- A sprung lever on a moving plate carrier. It pushes a microplate into the opposite corner of its nest with 3 to 4 N.
- Datum: pivot axis, z 0 on the ledge that carries the lever; x toward the plate.
- Pivot: steel shoulder screw, 4 mm across, 6 long.
- Plate: its corner, R 3.2, is touched at (42.6, −0.4) and pushed along +x −y, at 45°. Its underside is at z 2.
- Spring: 3.2 across, 12 long when fitted, 9.3 N toward +y, at x −12. It starts at y −12.5.
- The carrier's side face is at y −6.5, along the lever.
- At the loading position a fixed 4 mm steel post stands at (−13, 6.4). It must turn the lever 5° open, so that plates drop in.
- Elsewhere plates are pressed in from above against the lever.
- Headroom: z 8.
- Wiped with 70% ethanol; 1,000 a year.

The lever rubs on a steel pivot and a steel post without grease, so it is acetal, milled to a thickness of 5.8 mm. That leaves 0.2 mm under the pivot screw's head. The bore is 4.1 mm.

The nose is cut at 45° to push the plate against both walls of its nest at once. The force there acts 30 mm from the pivot and the spring 12 mm, so the plate gets 9.3 × 12 / 30 = 3.7 N.

The tail reaches 16 mm behind the pivot, far enough to meet the post. Its side toward the carrier tapers by 0.8 mm. Without that taper it would hit the carrier's face at 3.6°, and the clip could not open 5°. A 3.4 mm pocket in that side holds the spring.

The upper 3 mm of the nose slope at 30°, so a plate pressed from above pushes the lever aside. About 0.9 mm of upright face remains on the plate.

At the pivot the bar is 11 mm wide and sees only 9.3 × 12 / 111 = 1 MPa.

CAD program (FreeCAD, mm):

```python
"""Plate clip. Its slanted nose bears on the plate's corner and pushes it toward +x -y."""

import FreeCAD as App
import Part
from FreeCAD import Vector
from math import radians, sqrt, tan

LEFT = Vector(0, -1, 0)
NEST, SBS, SBS_R = (86.2, 128.4), (85.48, 127.76), 3.2  # SBS nest and SBS footprint
CLIP_AT = (-84, 63)
CLIP_W = 11
CLIP_T = 5.8
SPRING_X = -12
SPRING_L = 12
NEST_PLAY = ((NEST[0] - SBS[0]) / 2, (SBS[1] - NEST[1]) / 2)  # the clip pushes the plate toward +x -y

CORNER = Vector(-SBS[0] / 2 + SBS_R + NEST_PLAY[0] - CLIP_AT[0], SBS[1] / 2 - SBS_R + NEST_PLAY[1] - CLIP_AT[1], 0) + Vector(-1, 1, 0) * (SBS_R / sqrt(2))
CLIP_TAIL, CLIP_LEAD, CLIP_SLOPE, CLIP_REACH = 16, 3, 30, CORNER.x - CORNER.y

y, reach = CLIP_W / 2, CLIP_REACH
plan = [(-CLIP_TAIL, 0.8 - y), (0, -y), (reach - y, -y), (reach + 3, 3), (reach + 0.5, y), (-CLIP_TAIL, y)]
outline = Part.makePolygon([Vector(px, py, 0) for px, py in plan + plan[:1]])
clip = Part.Face(outline).extrude(Vector(0, 0, CLIP_T))

# upright edges on the +y side, away from the carrier's face
rear = [e for e in clip.Edges if e.CenterOfMass.y > y - 0.01 and abs(e.CenterOfMass.z - CLIP_T / 2) < 0.01]
clip = clip.makeFillet(2.5, rear)
clip = clip.cut(Part.makeCylinder(2.05, CLIP_T))

# lead-in
run = CLIP_LEAD * sqrt(2) * tan(radians(CLIP_SLOPE))
x = reach - 2 * y
wedge = Part.Face(Part.makePolygon([
    Vector(x + run, -2 * y, CLIP_T - 2 * CLIP_LEAD),
    Vector(x - 2 * run, -2 * y, CLIP_T + CLIP_LEAD),
    Vector(x + run, -2 * y, CLIP_T + CLIP_LEAD),
    Vector(x + run, -2 * y, CLIP_T - 2 * CLIP_LEAD),
])).extrude(Vector(4 * y, 4 * y, 0))
clip = clip.cut(wedge)

# spring hole
clip = clip.cut(Part.makeCylinder(3.4 / 2, SPRING_L - 7, Vector(SPRING_X, -y, CLIP_T / 2), -LEFT))

result = clip
Part.show(result)
```
